- Joins a servo motor to the bearing block of a ball screw, round their coupling.
- Datum: the motor's face, on the axis.
- Motor: pilot 50 × 3 mm, four M5 screws on a 70 mm circle.
- Coupling: 34 mm across, from 18 to 50 mm. Its two clamp screws, 11 mm off the axis at 25 and 43 mm, are tightened from one side.
- Bearing block: 64 mm square, face at 62 mm, four M5 threads at ±25 and ±10 mm. The bearings' outer rings lie in its 35 mm bore behind a 0.3 mm shim at 67 mm, and must be clamped.
- A nut with a 28 mm washer turns between 61 and 67 mm.
- Side plates bear on two opposite faces, 32 mm from the axis, with M5 screws in rows at 22 and 39 mm, three per row, 20 mm apart.
- Load: 11 kN push, 6.6 kN pull, 5.7 N m.
- 360 a year.

Motor and screw must share one axis, so the motor's pilot and all inner bores are cut in one set-up from the motor's side, in a 64 mm square block of 6061.

The bore steps down with what turns inside. A 38 mm room to a depth of 54 mm clears the coupling by 2 mm all round, and a 29 mm neck clears the nut's washer. On the far side a 34.95 mm spigot, 5 mm long and cut true to those bores, enters the bearing block and presses on the outer rings through the shim.

Four M5 screws hold the block. Their heads are sunk 29 mm from the motor's side, so 45 mm screws reach, and each takes 1.65 kN of the pull.

In the middle of each side the wall beside the room is 13 mm thick, and the middle threads for the side plates go right through it. Two 6 mm holes let a key reach the coupling's clamp screws.

CAD program (CadQuery, mm):

```python
"""Coupling housing."""

import cadquery as cq

PITCH = {3: 0.5, 4: 0.7, 5: 0.8, 6: 1, 10: 1.5, 12: 1.75}
CORE = {3: 2.5, 4: 3.3, 5: 4.2, 6: 5, 10: 8.5, 12: 10.2}
CLEAR = {3: 3.4, 4: 4.5, 5: 5.5, 6: 6.6, 10: 11}
SINK = {5: 9.5, 6: 11}
LEAD_IN = 0.5
SQUARE = 64
SIDE_PITCH = 20
MOUNT_H, MOUNT_ROWS, MOUNT_TAP = 62, (22, 39), 13
MOUNT_ROOM, MOUNT_NECK, MOUNT_SPIGOT = (38, 54), 29, 5
MOUNT_BOLTS, MOUNT_SEAT = (50, 20), 29
KEYHOLE_D, KEYHOLE_X, KEYHOLE_Z = 6, 11, (25, 43)
MOTOR_PCD = 70
MOTOR_PILOT = (50, 3)
ANGULAR = (15, 35, 11)  # 7202, a pair


def drill(body, spots, d, depth):
    """Holes into a face; spots are points on a workplane that looks into the piece."""
    return body.cut(spots.circle(d / 2).extrude(depth))


def tap(body, spots, size, depth):
    """Blind threads, drilled three pitches deeper."""
    body = drill(body, spots, size, depth)
    return drill(body, spots, CORE[size], depth + 3 * PITCH[size])


def counterbore(body, spots, size, sunk, depth):
    body = drill(body, spots, CLEAR[size], depth)
    return drill(body, spots, SINK[size], sunk)


top = MOUNT_H + MOUNT_SPIGOT
mount = (
    cq.Workplane("XY")
    .box(SQUARE, SQUARE, MOUNT_H, centered=(True, True, False))
    .faces(">Z")
    .workplane()
    .circle((ANGULAR[1] - 0.05) / 2)  # clamps the outer rings
    .extrude(MOUNT_SPIGOT)
    .faces(">Z")
    .edges()
    .chamfer(LEAD_IN)
)

pilot, deep = MOTOR_PILOT[0], MOTOR_PILOT[1] + 0.5
bore = (
    cq.Workplane("XZ")
    .polyline([
        (0, 0),
        (pilot / 2 + LEAD_IN, 0),
        (pilot / 2, LEAD_IN),
        (pilot / 2, deep),
        (MOUNT_ROOM[0] / 2, deep),
        (MOUNT_ROOM[0] / 2, MOUNT_ROOM[1]),
        (MOUNT_NECK / 2, MOUNT_ROOM[1]),
        (MOUNT_NECK / 2, top),
        (0, top),
    ])
    .close()
    .revolve(360, (0, 0, 0), (0, 1, 0))
)
mount = mount.cut(bore)

motor_holes = cq.Workplane("XY").polarArray(MOTOR_PCD / 2, 45, 360, 4)
mount_holes = cq.Workplane("XY").rarray(*MOUNT_BOLTS, 2, 2)
mount = tap(mount, motor_holes, 5, MOUNT_TAP)
mount = counterbore(mount, mount_holes, 5, MOUNT_SEAT, MOUNT_H)

for s in (-1, 1):
    side = cq.Workplane(cq.Plane(origin=(s * SQUARE / 2, 0, 0), xDir=(0, -s, 0), normal=(-s, 0, 0)))
    mount = tap(mount, side.pushPoints([(k * SIDE_PITCH, z) for z in MOUNT_ROWS for k in (-1, 1)]), 5, MOUNT_TAP)
    mount = drill(mount, side.pushPoints([(0, z) for z in MOUNT_ROWS]), 5, SQUARE / 2)

back = cq.Workplane("XZ", origin=(0, SQUARE / 2, 0))
mount = drill(mount, back.pushPoints([(KEYHOLE_X, z) for z in KEYHOLE_Z]), KEYHOLE_D, SQUARE / 2)  # for the coupling's key

result = mount
```
